Workpieces rest on this plate while an automatic driver puts M3 screws into them. It forms the top of a fixture and lies on a block 139 x 285 mm, which supports it over that whole area.

Datum: the block's centre.

- Long M3 screws go down through the block into posts below, at x ±62, y ±136.5. Their heads must not stand proud.
- Three locating pins pass through the plate into the block at (0, -120), (-60, 10) and (0, 125). Their shanks are 5 mm, their heads 6.5 mm, and the heads rest on the plate.
- Screws may run through the work by up to 8 mm at sixteen places: x -35, 37, 50 and 63, by y -87.5, -22.5, 42.5 and 107.5. The block has matching holes.

Load: 100 N of work plus 50 N from the driver. Two fixtures a machine, so 600 a year.

With the block under it, the plate hardly bends. It only has to be flat, take wear and hide its screws. Laser-cut 5052-H32 does that, with the countersinks added in a jig.

The countersink fixes the thickness. An M3 head needs a cone about 1.7 mm deep, so 3 mm sheet keeps a solid rim below it.

The sixteen screw holes and the three pin holes are 5.5 mm. Round an M3 screw that leaves 1.25 mm on each side, so a tip that comes through the work runs free. Round a 5 mm pin it leaves 0.25 mm, so the block places the pins and the plate never fights them. The pin's 6.5 mm head still covers the hole and has a rim to sit on.

The plate is 148 x 285 mm. It matches the block on three sides and reaches 9 mm beyond it on the fourth, at +x. The corners have a 2 mm radius.

The model, in CadQuery:

```python
"""Fixture top."""

import cadquery as cq


def row(count, pitch, middle=0):
    return [middle + (k - (count - 1) / 2) * pitch for k in range(count)]


CLEAR = {3: 3.4, 4: 4.5, 5: 5.5, 6: 6.6, 8: 9}
SINK = 2.24  # ISO 10642: head across, in diameters
TABLE = (206, 315, 10)
RIM = 15
FIXTURE = (TABLE[0] - 2 * RIM, TABLE[1] - 2 * RIM, 10)
RISER = (139, 97, 12)
RISER_Y = (FIXTURE[1] - RISER[2]) / 2
RISER_SCREW_X = 62
TOP_T = 3
TOP_LIP = 9
TOP_HOLES = [(x, y) for x in (-35, 37, 50, 63) for y in row(4, 65, 10)]
PINS = [(0, -120), (-60, 10), (0, 125)]

result = (
    cq.Workplane("XY")
    .center(TOP_LIP / 2, 0)
    .rect(RISER[0] + TOP_LIP, FIXTURE[1])
    .extrude(TOP_T)
    .edges("|Z")
    .fillet(2)
    .faces(">Z")
    .workplane(origin=(0, 0, 0))
    .rect(2 * RISER_SCREW_X, 2 * RISER_Y, forConstruction=True)
    .vertices()
    .cskHole(CLEAR[3], SINK * 3, 90)
    .faces(">Z")
    .workplane(origin=(0, 0, 0))
    .pushPoints(TOP_HOLES + PINS)
    .hole(CLEAR[5])
)
```
